A carrying handle spans the deck of a 14 kg aircraft and is taken off whenever the space under it is needed. One lug under each end ties it to the deck.

- Lifting force: 137 N on the handle, so 69 N upward on each lug.
- Deck: 1.9 mm plate with two 3.4 mm holes, 8 mm either side of the lug's middle. M3 × 8 screws come up from below.
- Handle: a nylon foot that drops over the lug. An M4 × 8 screw enters from the outside, 9 mm above the deck and midway between the deck's holes, through 2.2 mm of nylon that lies against the lug.
- The foot is 28 mm long along the line of the deck's holes and about 12 mm across it; its pocket is made to suit the lug.
- The handle's screw is undone often, outdoors.
- 200 a year.

The handle's screw will be undone many times, so its thread belongs in metal. I mill a plain block from 6061-T6, 6 mm thick, 22 wide and 15 high, with its top corners rounded to 2 mm so that the handle finds it.

The thickness follows from the screws. The M4 × 8 has 5.8 mm left after the nylon, so it uses nearly the whole 6 mm and doesn't come out behind. The M3 holes in the foot keep 1.5 mm of metal on each side. They are tapped 7 mm deep, for screws that reach 6.1 mm past the deck. The M4 hole passes midway between them and cuts into neither.

The load is small: 69 N over two M3 screws is 35 N each. Their 16 mm spacing also resists the handle being rocked along that line.

CAD program (CadQuery, mm):

```python
"""Handle lug."""

import cadquery as cq

LUG = (6, 22, 15)
LUG_SCREW = (77.5, 8)
LUG_TAP = 7
HANDLE_SCREW_Z = 9

lug = (
    cq.Workplane("XY")
    .box(*LUG, centered=(True, True, False))
    .edges("|X and >Z")
    .fillet(2)
)

screws = (
    cq.Workplane("XY")
    .pushPoints([(0, LUG_SCREW[1]), (0, -LUG_SCREW[1])])
    .circle(3 / 2)
    .extrude(LUG_TAP + 1.5)
)
handle_screw = (
    cq.Workplane("YZ")
    .center(0, HANDLE_SCREW_Z)
    .circle(4 / 2)
    .extrude(LUG[0], both=True)
)

result = lug.cut(screws).cut(handle_screw)
```
